The drive that rolls a robot's forearm has three spur gear stages in oil. This is the large gear of the middle stage.
- It is driven by a pinion of module 2 with 17 teeth, 27 mm wide, 89 mm away between centres.
- It sits on a shaft seat of 32.06 mm diameter, which has a parallel key 10 × 8 × 20 mm sunk 5 mm deep.
- It goes on from one end, against the next pinion's shoulder.
- Torque on its shaft: 300 N m rated, 750 N m in peaks, both ways, for three shifts a day.
- Our shop can't grind teeth; a gear works can, from a ground bore.
- 500 a year.

The centres fix the teeth: 2 × 89 / 2 = 89 in the pair, less 17, leaves 72. It is 23 mm wide, so the pinion overlaps it at both ends.

A peak of 750 N m is 10.4 kN at the pitch circle. By Lewis that is 10,400 / (23 × 2 × 0.43) = 530 MPa at the tooth root, which calls for case-hardened steel, here 16MnCr5. The blank is turned, broached and hobbed with stock on the flanks, hardened and ground in its bore. The gear works then grinds the teeth from that bore.

The bore is 32 mm, so it presses onto the shaft by 0.06 mm. At a friction of 0.12 the press holds about 700 N m, with the keyway taken off its area, and the key takes the rest of the peak. At this width a plain disc is enough, with no web or hub to turn.

The model, in CadQuery:

```python
"""Second wheel. Its z runs along the shaft, and the next pinion's shoulder is at z = 211."""

import math
import cadquery as cq


def polar(radius, angle):
    return radius * math.cos(math.radians(angle)), radius * math.sin(math.radians(angle))


module, teeth, start, end = 2, 72, 188, 211
thinned = 0.04  # its half of the mesh's backlash
SECOND_SEAT = 32
key_width, key_height = 10, 8  # DIN 6885 A
key_seat = 5  # its depth in the shaft
edge = 0.5

tip = module * (teeth + 2)
keyway_top = SECOND_SEAT / 2 + key_height - key_seat + 0.3

# 20 degree involute spur gear, with a tooth on +x
pitch, lean = module * teeth / 2, math.radians(20)
base, root, top = pitch * math.cos(lean), pitch - 1.25 * module, pitch + 1.2 * module
step = 360 / teeth


def involute(a):
    return math.tan(a) - a


def half(r):
    """Half the angle that a tooth takes up at radius r."""
    return math.degrees((math.pi * module / 2 - thinned) / (2 * pitch) + involute(lean) - involute(math.acos(base / r)))


# this wheel's roots are drawn sharp
radii = [root + (top - root) * f for f in (0, 0.1, 0.3, 0.6, 1)]
toothed = cq.Workplane("XY", origin=(0, 0, start)).moveTo(*polar(top, half(top)))
for k in range(teeth):
    one = [polar(r, k * step + half(r)) for r in radii]
    other = [polar(r, (k + 1) * step - half(r)) for r in radii]
    if k:
        toothed = toothed.lineTo(*one[-1])
    toothed = (
        toothed.spline(one[-2::-1], includeCurrent=True)
        .lineTo(*other[0])
        .spline(other[1:], includeCurrent=True)
    )
toothed = toothed.close().extrude(end - start)

keyway = cq.Workplane("XY", origin=(0, 0, start)).box(
    keyway_top, key_width, end - start, centered=(False, True, False)
)

wheel = (
    cq.Workplane("XY", origin=(0, 0, start))
    .circle(tip / 2)
    .circle(SECOND_SEAT / 2)
    .extrude(end - start)
    .faces("|Z")
    .edges()
    .chamfer(edge)
    .intersect(toothed)
    .cut(keyway)
)

result = wheel
```
